I need the closure for the aft end of a watertight electronics tube, two a year, for 15 m of fresh water (147 kPa). The datum is the tube's end face, with z into the tube, y up and x to port.

The tube's bore is 157.8 mm for 8 mm, then tapers to a smooth 156.8 mm from z = 10 to 24. Its lip is 166 mm outside, with radial 3.4 mm holes at z = 5 and 35°, 145° and 270°.

Fittings pass through, each with a nut inside:
- M10 (nuts 16 across flats) at (±46, 35), (±26, 22), (±48, −31), (±26, −20), (±13, 1), (±24, 52), (0, 57), (0, −57), (0, −20) and (57, 2)
- M20 (nuts 24 across flats) at (±24, −47)

A heat sink bears on the closure at z = 23, with M3 screws at (±73, 2). The closure must come off without prying.

The seal decides the process: everything that seals lies about one axis, so I turn the plate from 6061-T6 and drill it afterwards.

A 6 mm disc, 170 mm across, carries a spigot 23 mm long. A solid disc of this size sees 1.24 × 0.147 × (69.5/6)² = 24 MPa; even three times that around the holes is far below yield at 276 MPa.

Two grooves of 152.8 mm hold 2.5 mm O-rings, squeezed 20% in the 156.8 mm seat. In the wider mouth they pass the screw holes unsqueezed. The radial M3 holes are blind and leave 2.8 mm of spigot wall, because they lie on the wet side of the seals.

The spigot's bore is 139 mm. The farthest nut corner reaches a radius of 67 mm, so every nut fits inside it. Two blind M3 threads in the spigot's end take the heat sink. Three M3 jack screws at a radius of 81 mm push on the tube's lip and draw the plate off.

CAD program (OpenSCAD, mm):

```openscad
// Rear plate.

$fn = 96;
FN_ROUND = 360; // for the large radii
EPS = 0.01;

PITCH = [[2.5, 0.45], [3, 0.5], [4, 0.7], [5, 0.8]]; // ISO 261 coarse threads
RUN_OUT = 3; // drilled beyond a blind thread
SINK_THREAD = 6.5;
HULL_D = 160;
STEP_D = 157.6;
STEP_L = 7.5;
PLATE_D = 170;
PLATE_T = 6;
SPIGOT_D = 156.5;
SPIGOT_L = 23;
SPIGOT_BORE = 139;
HULL_GROOVE_D = 152.8;
HULL_GROOVE_W = 3.3;
HULL_GROOVES = [12.5, 18];
HULL_SCREW_AT = 5;
HULL_SCREW_ANGLES = [35, 145, 270]; // unevenly spaced, so that a plate goes on one way only
HULL_THREAD_L = 5;
JACK_R = 81;
JACK_ANGLES = [30, 150, 270];
PORT_D = [[10, 10.2], [20, 20.2]];
// distance to starboard of the tube's axis, height over it, and thread; a socket spanner goes over each nut
PORTS = [
    [46, 35, 10],   // heave aft starboard
    [-46, 35, 10],  // heave aft port
    [26, 22, 10],   // sway stern
    [-26, 22, 10],  // sway bow
    [48, -31, 10],  // surge starboard
    [-48, -31, 10], // surge port
    [26, -20, 10],  // heave fore starboard
    [-26, -20, 10], // heave fore port
    [24, -47, 20],  // battery starboard
    [-24, -47, 20], // battery port
    [13, 1, 10],    // lamp starboard
    [-13, 1, 10],   // lamp port
    [24, 52, 10],   // camera starboard
    [-24, 52, 10],  // camera port
    [0, 57, 10],    // stop
    [0, -57, 10],   // tether
    [0, -20, 10],   // depth
    [-57, 2, 10],   // switch
];
SINK_SCREW_Y = 73;
SINK_SCREW_Z = 2;
SIDES = [1, -1];

// Goes down from z = 0, and opens the face there.
module bore(d, depth) {
    translate([0, 0, -depth])
        cylinder(d = d, h = depth + EPS);
}

module blind_thread(m, depth) {
    bore(m, depth);
    bore(m - lookup(m, PITCH), depth + RUN_OUT);
}

// The face to revolve about z, from [radius, z] corners.
module half_section() {
    difference() {
        polygon([
            [0, -PLATE_T],
            // plate rim
            [PLATE_D / 2 - 1, -PLATE_T],
            [PLATE_D / 2, 1 - PLATE_T],
            // spigot outside
            [PLATE_D / 2, 0],
            [STEP_D / 2, 0],
            [STEP_D / 2, STEP_L],
            [SPIGOT_D / 2, STEP_L + 1],
            [SPIGOT_D / 2, SPIGOT_L - 1.5],
            [SPIGOT_D / 2 - 0.6, SPIGOT_L],
            // spigot inside
            [SPIGOT_BORE / 2, SPIGOT_L],
            [SPIGOT_BORE / 2, 0],
            [0, 0],
        ]);
        for (z = HULL_GROOVES)
            translate([HULL_GROOVE_D / 2, z - HULL_GROOVE_W / 2])
                square([(HULL_D - HULL_GROOVE_D) / 2, HULL_GROOVE_W]);
    }
}

module plate() {
    difference() {
        rotate_extrude($fn = FN_ROUND)
            half_section();

        for (port = PORTS)
            translate([-port[0], port[1], 0]) // the plate's x points to port
                bore(lookup(port[2], PORT_D), PLATE_T + EPS);

        for (a = JACK_ANGLES)
            rotate([0, 0, a])
                translate([JACK_R, 0, 0])
                    bore(3, PLATE_T + EPS);

        for (a = HULL_SCREW_ANGLES)
            rotate([0, 0, a])
                translate([STEP_D / 2, 0, HULL_SCREW_AT])
                    rotate([0, 90, 0]) {
                        bore(3, HULL_THREAD_L);
                        bore(3 - lookup(3, PITCH), HULL_THREAD_L + 1.5);
                    }

        for (s = SIDES)
            translate([s * SINK_SCREW_Y, SINK_SCREW_Z, SPIGOT_L])
                blind_thread(3, SINK_THREAD);
    }
}

plate();
```
